Please design the plate that joins a pool's frame at each upright. It is used at the top and, turned over, at the bottom: 28 per pool, 224,000 a year.

Datum: x along the wall, y = 0 at the wall's inner face, water side positive, z up from the plate's outer face.

- A channel 8.5 mm wide and 16 mm high, centred on y = 0 and curved to a radius of 3200 mm, lies on the plate. Pinch it lightly; its legs may spring 0.2 mm. At the top of the pool it comes in two lengths, which meet at x = 0 with a 4 mm gap.
- An upright of 0.8 mm sheet takes three 4.8 mm tapping screws, 11 mm above the plate's inner face. The sheet's middle passes through (0, −49), facing outward, and (±48, −31.5), facing 45° to each side.
- Ledges on the outer face are screwed at (±31.0, −27.8) and (±55.1, −79.7).
- A cover's 3.6 mm pin enters at (0, −34).

Stay within x ±77 and y −95 to +10. A leaning bather puts 300 N on it. It stands outdoors on wet ground.

At 224,000 a year this is a job for a progressive die, in 2 mm galvanised steel. Everything is folded from one blank, 148 mm wide, and it is symmetrical about x = 0, so the same plate works turned over.

The water-side edge folds up by 98°, and two 14 mm tabs fold up opposite it, leaning in by the same 8°. Because the channel is curved, it touches the long fold near its ends and the tabs near the middle. Each contact springs a leg by about 0.2 mm.

Three more tabs stand square behind the upright's faces, with their holes 11 mm up. The upright's end bears on the plate; even if the screws alone took the 300 N, shared evenly, that would make 100 N each. All tabs are bent out of windows with round reliefs.

A 2 mm sheet gives a tapping screw little thread, so each 4.1 mm hole has a drawn collar that makes it 3.4 mm long. The cover's pin gets a 6 mm hole, which also serves as the die's pilot.

The model, in FreeCAD:

```python
"""Joint plate."""

import FreeCAD as App
import Part
from FreeCAD import Vector
from math import cos, radians, sin

BAYS = 14
BAY = 360 / BAYS
POST_HALF = 59.5
POST_FRONT = -49
POST_RIB = 6
FACET = 23
POST_T = 0.8
SCREW_Z = 11
STEEL_PILOT = 4.1
POST_SIDE = POST_FRONT + POST_RIB + FACET
POST_SCREWS = [(0, POST_FRONT, 0), *((s * (POST_HALF - FACET / 2), POST_SIDE - FACET / 2, s * 45) for s in (-1, 1))]  # x, y, facing
PLATE_T, PLATE_W, PLATE_FRONT, PLATE_CORNER = 2, 148, -92, 12
PLATE_BEND, K_FACTOR, SLIT, COLLAR = 2, 0.38, 2, 1.4  # each screw hole has a drawn collar
HOOK_ROOT, HOOK_L, LEAN = 4.6, 12, 8  # the folded edge leans in and springs the channel's leg by 0.2
GRIP_ROOT, GRIP_L, GRIP_X = -3.6, 11, 14  # and two tabs lean in from the other side
TAB_W, TAB_L, PIN_Y, PIN_HOLE = 14, 15, -34, 6
TAB_ROOT = POST_T / 2 + PLATE_T + PLATE_BEND
FOLDS = [  # middle of the root (x, y), the way the flat tab points, width, straight length, angle, screw hole
    (0, HOOK_ROOT, 180, PLATE_W, HOOK_L, 90 + LEAN, False),
    *((x, GRIP_ROOT, 0, TAB_W, GRIP_L, 90 + LEAN, False) for x in (-GRIP_X, GRIP_X)),
    *((x - TAB_ROOT * sin(radians(a)), y + TAB_ROOT * cos(radians(a)), a, TAB_W, TAB_L, 90, True) for x, y, a in POST_SCREWS)]
LEDGE_SCREWS = [(24, -34), (36, -90)]


def on_plate(u, v):
    """Where a point of the right-hand ledge lies on the joint plate."""
    a = radians(BAY / 2)
    return u * cos(a) - v * sin(a), u * sin(a) + v * cos(a)


def allowance(angle):
    return radians(angle) * (PLATE_BEND + K_FACTOR * PLATE_T)


def round_front(solid, radius):
    """Fillet the upright edges at the lowest y."""
    front = solid.BoundBox.YMin + 0.01
    edges = [e for e in solid.Edges if e.BoundBox.YMax < front and e.BoundBox.ZLength > PLATE_T / 2]
    return solid.makeFillet(radius, edges)


def add_screw_holes(sheet, points):
    """Add a collar and a pilot hole at each point of a flat sheet."""
    height = PLATE_T + COLLAR
    collars = [Part.makeCylinder((STEEL_PILOT + PLATE_T) / 2, height, Vector(x, y, 0)) for x, y in points]
    pilots = [Part.makeCylinder(STEEL_PILOT / 2, height, Vector(x, y, 0)) for x, y in points]
    return sheet.fuse(collars).cut(pilots)


def place(shape, x, y, way):
    return shape.rotated(Vector(0, 0, 0), Vector(0, 0, 1), way).translated(Vector(x, y, 0))


PLATE_HOLES = [(s * on_plate(u, v)[0], on_plate(u, v)[1]) for u, v in LEDGE_SCREWS for s in (-1, 1)]

part = Part.makeBox(PLATE_W, HOOK_ROOT - PLATE_FRONT, PLATE_T, Vector(-PLATE_W / 2, PLATE_FRONT, 0))
part = round_front(part, PLATE_CORNER)
part = part.cut(Part.makeCylinder(PIN_HOLE / 2, PLATE_T, Vector(0, PIN_Y, 0)))
part = add_screw_holes(part, PLATE_HOLES)

for x, y, way, w, length, angle, _ in FOLDS[1:]:  # windows from which the tabs are bent, with round reliefs
    depth = allowance(angle) + length + SLIT
    front_left = Vector(-w / 2 - SLIT, -depth, 0)
    outer_left = Vector(-w / 2 - SLIT, 0, 0)
    inner_left = Vector(-w / 2, 0, 0)
    inner_right = Vector(w / 2, 0, 0)
    outer_right = Vector(w / 2 + SLIT, 0, 0)
    front_right = Vector(w / 2 + SLIT, -depth, 0)
    outline = Part.Wire([
        Part.LineSegment(front_left, outer_left).toShape(),
        Part.Arc(outer_left, Vector(-w / 2 - SLIT / 2, SLIT / 2, 0), inner_left).toShape(),
        Part.LineSegment(inner_left, inner_right).toShape(),
        Part.Arc(inner_right, Vector(w / 2 + SLIT / 2, SLIT / 2, 0), outer_right).toShape(),
        Part.LineSegment(outer_right, front_right).toShape(),
        Part.LineSegment(front_right, front_left).toShape(),
    ])
    window = round_front(Part.Face(outline).extrude(Vector(0, 0, PLATE_T)), SLIT / 2)
    part = part.cut(place(window, x, y, way))

for x, y, way, w, length, angle, screwed in FOLDS:
    centre = PLATE_T + PLATE_BEND
    root = Part.Face(Part.makePolygon([
        Vector(-w / 2, 0, 0),
        Vector(w / 2, 0, 0),
        Vector(w / 2, 0, PLATE_T),
        Vector(-w / 2, 0, PLATE_T),
        Vector(-w / 2, 0, 0),
    ]))
    bend = root.revolve(Vector(0, 0, centre), Vector(-1, 0, 0), angle)
    tab = Part.makeBox(w, length, PLATE_T, Vector(-w / 2, -length, 0))
    if w < PLATE_W:
        tab = round_front(tab, SLIT / 2)
    if screwed:
        tab = add_screw_holes(tab, [(0, PLATE_BEND - SCREW_Z)])
    tab = tab.rotated(Vector(0, 0, centre), Vector(1, 0, 0), -angle)
    for piece in (bend, tab):
        part = part.fuse(place(piece, x, y, way))

result = part.removeSplitter()
Part.show(result)
```
